A mower's front wheel has two rows of rubber rollers, so that it can slide sideways. We need the ring that backs one row and joins it to the next.

Datum: the wheel's axis and the plane of the row's pins. Eight rollers, 35 mm thick and 46 mm long, lie tangent to a circle of 81.5 mm radius. Each turns on a loose pin of 5 × 60 mm. A facing ring holds the pins' other halves. The second row's plane is 44 mm away and turned by 22.5°; the same piece, turned over, must serve it, so that two meet in the middle. Eight 3.5 mm screws on a 123 mm circle run through the whole stack. The motor's case, 102 mm across, stands in the bore; its flange, 114 mm across, ends 3 mm before the plane of the first row's pins.

One roller may carry 255 N toward the axis, shared by the two rings that hold its pin. Mud, water and grit are normal. Make it for 240,000 a year.

The ring needs stiffness, half-round seats and no rust, in large numbers: moulded PA6 with 30% glass fibre.

A hoop with a 116 mm bore clears the motor's case by 7 mm. It is 22 mm deep, half the distance between rows, and 3.2 mm thick at the pins' plane. Eight spokes, 7 mm deep, stand between the rollers. Each spoke holds the ends of two pins in half-round seats that are closed at their ends, so a pin cannot wander. A seat bears 6.2 mm of the pin: 255 N / (2 × 6.2 × 5 mm) = 4.1 MPa. The spokes are hollowed from the pins' side to keep walls even.

The screw holes lie a quarter pitch, 11.25°, from the spokes. When the piece is turned over and shifted by half a pitch they line up again, so one mould serves both rows. The mould parts in the plane of the pins and needs no slides.

CAD program (CadQuery, mm):

```python
"""Middle carrier."""

import math
import cadquery as cq

DRAFT = 1
ROLLERS = 8
ROLLER_L = 46
ROLLER_RING = 81.5
ROWS = (15, 59)
ROLLER_PITCH = 360 / ROLLERS
PIN_D = 5
PIN_L = 60
ELBOW_R, CARRIER_R, TIE_R = 7, 58, 61.5  # the carriers: arms between the rollers, bore, circle of screws
TIE_CLEAR = 3.7


def lean(height, angle=DRAFT):
    return abs(height) * math.tan(math.radians(angle))


def polar(radius, angle):
    return radius * math.cos(math.radians(angle)), radius * math.sin(math.radians(angle))


def grown(points, reach):
    """An anticlockwise polygon, moved outward."""
    out = []
    for a, p, b in zip([points[-1], *points], points, [*points[1:], points[0]]):
        n, m = ((cq.Vector(*v) - cq.Vector(*u)).normalized().cross(cq.Vector(0, 0, 1)) for u, v in ((a, p), (p, b)))
        q = cq.Vector(*p) + (n + m) * (reach / (1 + n.dot(m)))
        out.append((q.x, q.y))
    return out


def block(points, root, tip, draft=DRAFT):
    """An outline at the level root that narrows with its draft toward the level tip."""
    return (
        cq.Workplane("XY", origin=(0, 0, root))
        .polyline(points).close()
        .workplane(offset=tip - root)
        .polyline(grown(points, -lean(tip - root, draft))).close()
        .loft(ruled=True)
    )


def oblong(x0, x1, y0, y1):
    return [(x0, y0), (x1, y0), (x1, y1), (x0, y1)]


def mirrored(half):
    """An anticlockwise outline from its half at y > 0."""
    return [*((x, -y) for x, y in half), *((x, y) for x, y in half[::-1] if y)]


def peg(x, y, root, tip, d, draft=DRAFT):
    """A round boss or core pin, d across at its tip."""
    r, h = d / 2, abs(tip - root)
    direction = cq.Vector(0, 0, 1 if tip > root else -1)
    return cq.Workplane(obj=cq.Solid.makeCone(r + lean(h, draft), r, h, cq.Vector(x, y, root), direction))


def rod(angle, z0, z1, d):
    """A cylinder along a roller's pin, in the plane where the carriers meet."""
    return (
        cq.Workplane("XZ", origin=(ROLLER_RING, 0, 0))
        .workplane(offset=z0)
        .circle(d / 2)
        .extrude(z1 - z0)
        .rotate((0, 0, 0), (0, 0, 1), angle)
    )


depth = (ROWS[1] - ROWS[0]) / 2
end, half, neck = ROLLER_L / 2 + 1, ROLLER_PITCH / 2, 2.6
sin, cos = math.sin(math.radians(half)), math.cos(math.radians(half))
corner = ((ROLLER_RING - 1) * cos + end * sin, (ROLLER_RING - 1) * sin - end * cos)
waist, knee = end / sin + neck * cos / sin, ROLLER_RING / cos

# a spoke on +x, between two rollers, that holds half of their pins
wedge = block(mirrored([(CARRIER_R + 1, neck + 1.5), (waist, neck), corner, (knee - 1.1, 0)]), 0, 0.2 - ELBOW_R, draft=1)
arm = rod(half, end - 0.2, end + 16, 2 * ELBOW_R).intersect(
    cq.Workplane("XY", origin=(0, 0, -20)).box(120, 40, 20, centered=False)
)
pocket = block(
    mirrored([(CARRIER_R + 3.6, 1.8), (waist, 1), (waist + 2, 1), (knee - 6.5, 3.9), (knee - 5.6, 1.5), (knee + 2.4, 1.5)]),
    1, 2.8 - ELBOW_R, draft=2,
).union(block(oblong(knee + 1, knee + 4.2, -2.6, 2.6), 1, -2.4, draft=2))
spoke = wedge.union(arm).union(arm.mirror("XZ")).cut(pocket)
for angle in (-half, half):
    spoke = spoke.cut(rod(angle, -PIN_L / 2 - 0.2, PIN_L / 2 + 0.2, PIN_D))

hoop = (
    cq.Workplane("XZ")
    .polyline([
        (CARRIER_R, 0),
        (CARRIER_R + 3.2, 0),
        (CARRIER_R + 3.2 - lean(depth, 0.7), -depth),
        (CARRIER_R + lean(depth, 0.7), -depth),
    ])
    .close()
    .revolve(360, (0, 0, 0), (0, 1, 0))
)

tie = polar(TIE_R, ROLLER_PITCH / 4)
post = peg(*tie, 0, -depth, 7.2, 0.6).intersect(
    cq.Workplane("XY").circle(90).circle(CARRIER_R + 1).extrude(-depth)
)
tie_hole = peg(*tie, -depth - 1, 1, TIE_CLEAR, 0.5)

carrier = hoop
for k in range(ROLLERS):
    turn = (0, 0, 0), (0, 0, 1), k * ROLLER_PITCH
    carrier = carrier.union(spoke.rotate(*turn)).union(post.rotate(*turn)).cut(tie_hole.rotate(*turn))

result = carrier
```
